This is the insulating body of a right-angle 230 V board connector, 200,000 a year, measured from the middle of its mating face at board level (x right, y back, z up). A header, up to 1.5 mm off line, brings 5.8 mm bores at x ±29, z 7.1, each slotted through to the shroud to clear the 4.2 mm high web between post and nose; five 1.6 x 7 blades from x −21.7 at 7.62 pitch and 4 x 4 pins, 0.64 square at 2.54 pitch, round x 18.6, all centred at z 5.25; and a chamfered shroud, 52.6 x 12.5 inside, that stops at y 7.7, where the board begins. From behind it takes five folded contacts, 3.04 wide, top z 10.05, y 2.66 to 21.5 (the fifth from 1.46), each pushed into the board with 330 N; sixteen forks with 0.7 wide legs at y 11.6, 14.14, 16.68 and 19.22, 25 N each; and a cover with four 1.45 x 7.95 fins and 0.45 deep hooks between the folded contacts; M3 screws hold it within 75 mm of length.

Header, contacts and cover enter along y, so I mould the body along that axis in PA6-GF30 V0, with passages that narrow toward the front at 0.5°. A top slide forms the roof windows and hook pockets; a bottom slide forms the flat seat and the screw holes.

The posts' 1.6 mm tips catch the bores within 2.1 mm. Entries 2.9 mm wide then lead the blades into 1.9 mm throats, and 1.8 mm funnels lead the pins into 0.76 mm holes.

An arched seat in the roof bears on each folded contact and passes on its 330 N. The floor ends at y = 14.6 as the contacts' stop. Under the signal ribs a stepped comb stops each row and pushes its tails down.

Slots between the passages even out the walls, and the rear ones also take the cover's fins. The screw holes lie behind the posts, at x ±29.6, which keeps the length to 66.6 mm.

CAD program (build123d, mm):

```python
"""Housing."""

from math import atan, degrees
from build123d import *

PITCH = 2.54
POWER_PITCH = 3 * PITCH
DRAFT = 0.5
AXIS_Z = 5.25  # middle of the mating face
POWER_X = [-21.7 + i * POWER_PITCH for i in range(5)]
BETWEEN_X = [x + POWER_PITCH / 2 for x in POWER_X]
GRID_X = 18.6
COLUMN_X = [GRID_X + (i - 1.5) * PITCH for i in range(4)]
ROW_Z = [AXIS_Z + (i - 1.5) * PITCH for i in range(4)]
SIGNAL_TAIL_Y = [11.6 + i * PITCH for i in range(4)]
EARTH_LEAD = 1.2
LEADS = [0, 0, 0, 0, EARTH_LEAD]  # three phases, neutral, and the earth, which stands between the mains and the signals
LENGTH, HEIGHT = 66.6, 11.0
NOSE_W, NOSE_D, NOSE_DROP = 52.1, 7.7, 0.4
BEVEL_Z, BEVEL_ANGLE, FACE_CHAMFER, NOSE_CHAMFER, NOSE_FILLET = 10.45, 24, 0.2, 0.3, 0.7
FLANGE_Y = 10.5
BLOCK_X, BLOCK_Y, ROOF_Z = 13.5, 21.6, 11.2  # right side, rear and top of the power section
FOOT_Y, FOOT_H, FOOT_R = 18.4, 5.6, 0.4
SCREW_D, SCREW_X, SCREW_Y = 3.2, 29.6, 14.5  # clearance for M3 (ISO 273), with room for its washer (ISO 7089)
RIB_T, RIB_Y, END_WALL_T = 0.66, 20.2, 2.3
RIB_Z = 9.4
BAND_W, COMB_W = 1.0, 1.78  # a rib between the upper rows, and where it bears on the signal tails' shoulders
SHOULDER_Z, STAIR_PLAY = (0.4, 1.85, 2.3, 2.75), 0.05  # each row's shoulder ends under its own step of the comb
POST_X, POST_Z, POST_D, POST_LEAD = 29.0, 7.1, 5.6, 4.4
POST_NOSE, POST_FLAT, POST_FILLET, POST_TAPER = 3.4, 1.6, 0.9, 0.1
WEB_H, WEB_Y = 4.2, 0.6
POST_CORE_D, POST_CORE_Y = 2.8, -1.5
POCKET, POCKET_X, POCKET_H = (7.0, 2.4), 28.5, 4.4  # cores out flange and foot from below
ENTRY, THROAT, ENTRY_D = (2.9, 8.8), (1.9, 7.8), 1.0
CORING, CORING_D, CORING_DRAFT = (2.1, 9.6), 6.7, 2.5
END_SLOT_W, END_SLOT_X = 1.0, (-24.65, 24.3)
END_SLOT_D = (1.8, CORING_D)  # the left one ends before the first passage
MARK, MARK_DX, MARK_Z, DOT_D, MARK_D = (0.5, 6.0), 2.1, 5.0, 0.7, 0.15
FUNNEL, PIN_HOLE, FUNNEL_D = 1.8, 0.76, 0.7
WINDOW_W, WINDOW_Y = 3.0, (8.1, 10.6)
PASSAGE_Y, PASSAGE = 2.45, (4.4, 8.2)  # power passage at its rear mouth; its walls stop the beams from being overbent
SEAT = (3.1, 3.0)  # an arch in the roof that bears on the whole bridge: 330 N of pressing in make 40 MPa on its flat alone
TANG_SLOT = (1.8, 1.5, 3.0)  # wide, high, deep: seat for a power contact's barbs
FLOOR_Y, TAIL_OPENING_W = 14.6, 3.25  # the floor's end stops the contact, and the opening behind it guides its walls
REAR_CORING, REAR_CORING_Z, REAR_CORING_Y = (1.6, 8.0), 5.0, 8.0
RELIEF, RELIEF_Y = 1.0, FOOT_Y - 0.3  # takes the roof's edge off under the cover's skirt, clear of its inside radius
CATCH_W, CATCH_Y, CATCH_D = 2.8, (9.3, 10.9), 0.6  # pockets in the roof for the cover's hooks
PIN_ROOM, TINE_SLOT, TINE_SLOT_Y = 1.08, (1.66, 0.54), 3.6  # signal passage, each part at its rear end
GRIP_W, GRIP_H, GRIP_Y = 1.68, 0.56, 8.4  # seat for the barbs
MOUTH_H, MOUTH_D, MOUTH_ANGLE = 0.8, 0.3, 25  # leads a fork into its passage
POWER_T, POWER_R = 0.5, 0.5  # strip and inside bend radius
BRIDGE_TOP, TOE_Z, WALL_Y = AXIS_Z + 4.8, AXIS_Z - 4.0, (13.5, 21.5)
SIGNAL_T = 0.4


def across(y):
    """The plane at depth y; it faces the front, and its axes are x and z."""
    return Plane.XZ.offset(-y)


def drafted(section, start, end, angle=DRAFT):
    """An (x, z) section extruded from depth start to depth end, narrowing by the angle."""
    with BuildPart() as prism:
        extrude(section.sketch, amount=abs(end - start), dir=(0, 0, 1), taper=angle)
        if end > start:
            mirror(about=Plane.XY, mode=Mode.REPLACE)
    return across(start) * prism.part


def make_post():
    """Guide post on the y axis, with its round nose and root fillet."""
    r, skirt = POST_D / 2, POST_D / 2 + POST_FILLET + POST_TAPER
    with BuildPart() as post:
        with BuildSketch():
            with BuildLine():
                shank = Line((r + POST_TAPER / 2, NOSE_D), (r - POST_TAPER / 2, POST_NOSE - POST_LEAD))
                TangentArc(shank @ 1, (POST_FLAT / 2, -POST_LEAD), tangent=shank % 1)
                Polyline((POST_FLAT / 2, -POST_LEAD), (0, -POST_LEAD), (0, FLANGE_Y), (skirt, FLANGE_Y), (skirt, NOSE_D), shank @ 0)
            root = make_face().vertices().sort_by_distance(shank @ 0)[0]
            fillet(root, POST_FILLET)
        revolve(axis=Axis.Y)
    return post.part


half = NOSE_W / 2
with BuildPart() as housing:
    # Ribs between the columns of signal legs: the forks slide in between their bands, the legs into the comb.
    # The comb is stepped underneath: a riser stops each row at its tail, and the tread behind it presses the tail home
    with BuildSketch(mode=Mode.PRIVATE) as section:
        with Locations((GRID_X, 0)), GridLocations(PITCH, 0, len(COLUMN_X) + 1, 1):
            with Locations((0, RIB_Z)):
                Rectangle(RIB_T, RIB_Z + 1, align=(Align.CENTER, Align.MAX))
            for z, width in zip(ROW_Z, (COMB_W, COMB_W, BAND_W, BAND_W)):
                with Locations((0, z - PITCH / 2)):
                    Rectangle(width, PITCH - MOUTH_H)
    add(drafted(section, FLANGE_Y, RIB_Y))
    for y, z in zip(SIGNAL_TAIL_Y, SHOULDER_Z):
        with BuildSketch(mode=Mode.PRIVATE) as section, Locations((GRID_X, z + STAIR_PLAY)):
            Rectangle(half, RIB_Z, align=(Align.CENTER, Align.MAX))
        add(drafted(section, y - SIGNAL_T / 2, BLOCK_Y, -DRAFT), mode=Mode.SUBTRACT)

    # Power block, feet and end wall, flat underneath where they sit on the board
    with BuildSketch(mode=Mode.PRIVATE) as section:
        Polygon((-half, -1), (BLOCK_X, -1), (BLOCK_X, ROOF_Z), (-half, ROOF_Z), align=None)
    add(drafted(section, FLANGE_Y, BLOCK_Y))
    with BuildSketch(mode=Mode.PRIVATE) as section, Locations((-half, ROOF_Z)):
        RegularPolygon(RELIEF, 4)
    add(drafted(section, BLOCK_Y, RELIEF_Y), mode=Mode.SUBTRACT)
    with BuildSketch(mode=Mode.PRIVATE) as section:
        Polygon((half - END_WALL_T, -1), (half, -1), (half, HEIGHT), (half - END_WALL_T, HEIGHT), align=None)
    add(drafted(section, FLANGE_Y, RIB_Y))
    with BuildSketch(mode=Mode.PRIVATE) as section:
        Polygon((half - 1, -1), (LENGTH / 2, -1), (LENGTH / 2, FOOT_H), (half - 1, FOOT_H), align=None)
        mirror(about=Plane.YZ)
    add(drafted(section, FLANGE_Y, FOOT_Y))
    rear_corners = housing.edges().filter_by(lambda e: abs(e.center().Y - FOOT_Y) < 0.01).group_by(lambda e: abs(e.center().X))[-1]
    fillet(rear_corners, FOOT_R)
    split(bisect_by=Plane.XY)

    # Flange and nose
    with BuildSketch(across(NOSE_D)):
        Rectangle(LENGTH, HEIGHT, align=(Align.CENTER, Align.MIN))
        Polygon((-half, 0), (BLOCK_X, 0), (BLOCK_X, ROOF_Z), (-half, ROOF_Z), align=None)
    extrude(amount=NOSE_D - FLANGE_Y)
    with BuildSketch(mode=Mode.PRIVATE) as section:
        Polygon((-half, -NOSE_DROP), (half, -NOSE_DROP), (half, HEIGHT), (BLOCK_X, HEIGHT), (BLOCK_X, ROOF_Z), (-half, ROOF_Z), align=None)
        chamfer(section.vertices().group_by(Axis.Y)[0], NOSE_CHAMFER)
    add(drafted(section, NOSE_D, 0))
    with BuildSketch(Plane.YZ), Locations((0, BEVEL_Z)):
        Rectangle(NOSE_D, 2, rotation=BEVEL_ANGLE, align=(Align.CENTER, Align.MIN))
    extrude(amount=half, both=True, mode=Mode.SUBTRACT)
    chamfer(housing.faces().sort_by(Axis.Y)[0].edges().sort_by(Axis.Z)[:-1], FACE_CHAMFER)
    fillet([housing.edges().filter_by(Axis.Z).sort_by_distance((x, NOSE_D, AXIS_Z))[0] for x in (-half, half)], NOSE_FILLET)

    # Guide posts, webbed to the nose and cored from behind; screw holes and pockets in the feet
    with Locations((-POST_X, 0, POST_Z), (POST_X, 0, POST_Z)):
        add(make_post())
    with BuildSketch(mode=Mode.PRIVATE) as section:
        with Locations((half - 0.3, POST_Z)):
            Rectangle(POST_X - half, WEB_H, align=(Align.MIN, Align.CENTER))
        mirror(about=Plane.YZ)
    add(drafted(section, NOSE_D, WEB_Y))
    with BuildSketch(mode=Mode.PRIVATE) as section, Locations((-POST_X, POST_Z), (POST_X, POST_Z)):
        Circle(POST_CORE_D / 2)
    add(drafted(section, FLANGE_Y, POST_CORE_Y), mode=Mode.SUBTRACT)
    with BuildSketch(), Locations((-SCREW_X, SCREW_Y), (SCREW_X, SCREW_Y)):
        Circle(SCREW_D / 2)
    extrude(amount=FOOT_H, mode=Mode.SUBTRACT)
    with BuildSketch(), Locations((-POCKET_X, FLANGE_Y), (POCKET_X, FLANGE_Y)):
        RectangleRounded(*POCKET, 0.5)
    extrude(amount=POCKET_H, taper=DRAFT, mode=Mode.SUBTRACT)

    # Power passages: tapered entry, throat, room for the beams, seats for bridge and tang, tail opening, roof window
    power = [(x, AXIS_Z) for x in POWER_X]
    with BuildSketch(mode=Mode.PRIVATE) as section, Locations(power):
        Rectangle(*ENTRY)
    add(drafted(section, 0, ENTRY_D, degrees(atan((ENTRY[0] - THROAT[0]) / 2 / ENTRY_D))), mode=Mode.SUBTRACT)
    with BuildSketch(across(0)), Locations(power):
        Rectangle(*THROAT)
    extrude(amount=-PASSAGE_Y, mode=Mode.SUBTRACT)
    for x, lead in zip(POWER_X, LEADS):
        with BuildSketch(mode=Mode.PRIVATE) as section, Locations((x, AXIS_Z)):
            Rectangle(*PASSAGE)
        add(drafted(section, BLOCK_Y, PASSAGE_Y - lead), mode=Mode.SUBTRACT)
        with BuildSketch(mode=Mode.PRIVATE) as section, Locations((x, BRIDGE_TOP)):
            RectangleRounded(*SEAT, POWER_R + POWER_T, align=(Align.CENTER, Align.MAX))
        add(drafted(section, WALL_Y[0] - lead, BLOCK_Y, -DRAFT), mode=Mode.SUBTRACT)
        with BuildSketch(across(WALL_Y[0] - lead)), Locations((x, BRIDGE_TOP)):
            Rectangle(*TANG_SLOT[:2], align=(Align.CENTER, Align.MAX))
        extrude(amount=TANG_SLOT[2], mode=Mode.SUBTRACT)
    with BuildSketch(mode=Mode.PRIVATE) as section, Locations([(x, TOE_Z) for x in POWER_X]):
        Rectangle(TAIL_OPENING_W, 3 * TOE_Z)
    add(drafted(section, BLOCK_Y, FLOOR_Y), mode=Mode.SUBTRACT)
    with BuildSketch(Plane.XY.offset(ROOF_Z)), Locations([(x, sum(WINDOW_Y) / 2) for x in POWER_X]):
        Rectangle(WINDOW_W, WINDOW_Y[1] - WINDOW_Y[0])
    extrude(amount=AXIS_Z - ROOF_Z, mode=Mode.SUBTRACT)
    with BuildSketch(Plane.XY.offset(ROOF_Z)), Locations([(x, sum(CATCH_Y) / 2) for x in BETWEEN_X[:-1]]):
        Rectangle(CATCH_W, CATCH_Y[1] - CATCH_Y[0])
    extrude(amount=-CATCH_D, mode=Mode.SUBTRACT)

    # Signal passages: funnel, pin hole, grooves for the tines and for the barbs, lead-in from the rear
    signal = [(x, z) for x in COLUMN_X for z in ROW_Z]
    with BuildSketch(mode=Mode.PRIVATE) as section, Locations(signal):
        Rectangle(FUNNEL, FUNNEL)
    add(drafted(section, 0, FUNNEL_D, degrees(atan((FUNNEL - PIN_HOLE) / 2 / FUNNEL_D))), mode=Mode.SUBTRACT)
    with BuildSketch(across(0)), Locations(signal):
        Rectangle(PIN_HOLE, PIN_HOLE)
    extrude(amount=-TINE_SLOT_Y, mode=Mode.SUBTRACT)
    with BuildSketch(mode=Mode.PRIVATE) as section, Locations(signal):
        Rectangle(PIN_ROOM, PIN_ROOM)
    add(drafted(section, FLANGE_Y, TINE_SLOT_Y), mode=Mode.SUBTRACT)
    with BuildSketch(mode=Mode.PRIVATE) as section, Locations(signal):
        Rectangle(*TINE_SLOT)
    add(drafted(section, GRIP_Y, TINE_SLOT_Y), mode=Mode.SUBTRACT)
    with BuildSketch(across(FLANGE_Y)), Locations(signal):
        Rectangle(GRIP_W, GRIP_H)
    extrude(amount=FLANGE_Y - GRIP_Y, mode=Mode.SUBTRACT)
    with BuildSketch(mode=Mode.PRIVATE) as section, Locations(signal):
        Rectangle(PITCH - RIB_T, MOUTH_H)
    add(drafted(section, FLANGE_Y, FLANGE_Y - MOUTH_D, MOUTH_ANGLE), mode=Mode.SUBTRACT)

    # Coring slots, front and rear, and the shallow marks in the face
    with BuildSketch(mode=Mode.PRIVATE) as section, Locations([(x, AXIS_Z) for x in BETWEEN_X]):
        Rectangle(*CORING)
    add(drafted(section, 0, CORING_D, CORING_DRAFT), mode=Mode.SUBTRACT)
    for x, depth in zip(END_SLOT_X, END_SLOT_D):
        with BuildSketch(mode=Mode.PRIVATE) as section, Locations((x, AXIS_Z)):
            Rectangle(END_SLOT_W, CORING[1])
        add(drafted(section, 0, depth), mode=Mode.SUBTRACT)
    with BuildSketch(mode=Mode.PRIVATE) as section, Locations([(x, REAR_CORING_Z) for x in BETWEEN_X[:-1]]):
        Rectangle(*REAR_CORING)
    add(drafted(section, BLOCK_Y, REAR_CORING_Y), mode=Mode.SUBTRACT)
    with BuildSketch(across(0)):
        with Locations([(x + MARK_DX, MARK_Z) for x in POWER_X]):
            Rectangle(*MARK)
        with Locations((GRID_X, AXIS_Z)), GridLocations(2 * PITCH, 2 * PITCH, 2, 2):
            Circle(DOT_D / 2)
    extrude(amount=-MARK_D, mode=Mode.SUBTRACT)

result = housing.part
```
